Heights here are from your part's lower face. It links a clamping nose to the tube above it. The tube's bore is 55 mm and begins at 50 mm. In its wall are M10 locking screws at 108 and 256 mm, two at each height, 150 degrees apart.

Below you comes an insulating disc, 90 mm across, with a pilot 41.95 mm in diameter and 5 mm high pointing up. Disc and nose are held by four M6 screws on a 75 mm circle, coming from below, with about 9 mm left for your thread. The tip is 120 mm lower and must run true to the tube. When the machine is put together, the column that carries the tube is shifted until the tip runs true to the table below. Clamping pushes up with 1.9 kN. The screws get tightened hard, yet the piece must still come out for repair. 150 a year.

The job is to hold the nose in line with the tube, so I make it one solid turned piece of C45: a 90 mm flange, 9 mm thick, and a shank up to 287 mm. Shank and flange are turned in one holding. The piece is then gripped by the shank while the lower face and the 42 mm recess for the pilot are cut, which keeps both true to each other.

The shank is 54.7 mm, 0.3 mm under the bore, so it slides in by hand. The two screws at each height are tightened in turn, a little at a time, and so press it against the same side of the bore at both heights: the ram stays parallel to the tube but sits 0.15 mm off its axis, and the tip with it. Shifting the column takes that out at the table. After a repair the column is already dowelled, so the screws must be tightened in the same way again: a ram left leaning in its 237 mm of bore would put the tip up to 0.15 + 0.3 x 170 / 237 = 0.37 mm off. At each row of screws there is a groove 11 mm wide and 51 mm across. Burrs raised by the screws stay below the surface, so the ram still comes out. If a screw slips, the groove's side catches it; four screws share 1.9 kN, under 500 N each.

The recess is 5.2 mm deep, so the disc seats on its flange and not on its pilot. The M6 holes are tapped through the flange.

The part in build123d (millimetres):

```python
"""Ram. z = 0 is the nose's upper face, 3 mm below the ram's lower face. SET_SCREW_Z and NOSE_Z are heights in the machine, where the ram's lower face is at 1050."""

import math
from functools import cache
from build123d import *

Z = Vector(0, 0, 1)
PITCH = {3: 0.5, 4: 0.7, 5: 0.8, 6: 1, 8: 1.25, 10: 1.5, 12: 1.75, 16: 2}  # ISO 261 coarse threads
LEAD_IN = 0.5
QUILL_BORE = 55
SET_SCREW_Z = (1158, 1306)
RAM_GROOVE = (51, 11)
NOSE_Z = 1047
NOSE_FLANGE_D = 90
NOSE_FLANGE_T = 9
NOSE_PCD = 75
NOSE_INSULATOR_T, NOSE_PILOT_H = 3, 5
RAM_L = 290
TIP_BEARING_D = 42


def circle(d, count, phase=0):
    turns = [math.radians(phase + k * 360 / count) for k in range(count)]
    return [(d / 2 * math.cos(a), d / 2 * math.sin(a)) for a in turns]


def level(points, z, about=(0, 0)):
    return [(about[0] + x, about[1] + y, z) for x, y in points]


def revolved(points):
    """A body of revolution about z, from (radius, z) points."""
    with BuildSketch(Plane.XZ) as section:
        Polygon(*points, align=None)
    revolve(section.sketch, Axis.Z)


def steps(outside, bore=(), c=LEAD_IN):
    """The half section of a turned piece from (diameter, from, to) steps, with a chamfer on every outside corner."""
    points = [(d / 2, z) for d, z0, z1 in outside for z in (z0, z1)]
    inner = [(d / 2, z) for d, z0, z1 in bore for z in (z0, z1)]
    low, high = outside[0][1], outside[-1][2]
    if not inner or inner[0][1] > low:
        inner = [(0, low), (0, inner[0][1] if inner else high)] + inner
    if inner[-1][1] < high:
        inner += [(0, inner[-1][1]), (0, high)]
    ring = [Vector(p) for p in points + inner[::-1]]
    section = []
    for a, p, b in zip(ring[-1:] + ring, ring, ring[1:] + ring[:1]):
        convex = p.X > 0 and (p - a).cross(b - p).Z > 0 and min((p - a).length, (b - p).length) > 1.5 * c
        section += [p + (a - p).normalized() * c, p + (b - p).normalized() * c] if convex and c else [p]
    return [(p.X, p.Y) for p in section]


def turned(outside, bore=(), c=LEAD_IN):
    revolved(steps(outside, bore, c))


def sink(points, into, profile):
    """Cuts a round hole of (radius, depth) points at each place."""
    with BuildSketch(Plane.XZ) as section:
        Polygon((0, profile[0][1]), *profile, *([(0, profile[-1][1])] if profile[-1][0] else []), align=None)
    cutter = revolve(section.sketch, Axis.Z, mode=Mode.PRIVATE)
    with Locations(*[Plane(p, z_dir=into) for p in points]):
        add(cutter, mode=Mode.SUBTRACT)


def drill_point(d, depth):
    return [(0, depth + d / 2 / math.tan(math.radians(59)))]


def tap(points, into, d, depth, blind=True, pitch=0):
    """A tapped hole; a blind one is drilled three pitches deeper than its thread."""
    pitch = pitch or PITCH[d]
    core, floor = d - pitch, depth + 3 * pitch
    sink(points, into, [(d / 2, 0), (d / 2, depth)] + ([(core / 2, depth), (core / 2, floor)] + drill_point(core, floor) if blind else []))


RAM_FACE, RAM_SHOULDER = NOSE_INSULATOR_T, NOSE_INSULATOR_T + NOSE_FLANGE_T
RAM_GROOVES = [(z - NOSE_Z - RAM_GROOVE[1] / 2, z - NOSE_Z + RAM_GROOVE[1] / 2) for z in SET_SCREW_Z]


@cache
def make_ram():
    (a, b), (c, d) = RAM_GROOVES
    shank = QUILL_BORE - 0.3
    with BuildPart() as ram:
        turned([(NOSE_FLANGE_D, RAM_FACE, RAM_SHOULDER), (shank, RAM_SHOULDER, a), (RAM_GROOVE[0], a, b), (shank, b, c), (RAM_GROOVE[0], c, d), (shank, d, RAM_L)],
               [(TIP_BEARING_D, RAM_FACE, RAM_FACE + NOSE_PILOT_H + 0.2)])
        tap(level(circle(NOSE_PCD, 4), RAM_FACE), Z, 6, NOSE_FLANGE_T, blind=False)
    return ram.part


result = make_ram()
```
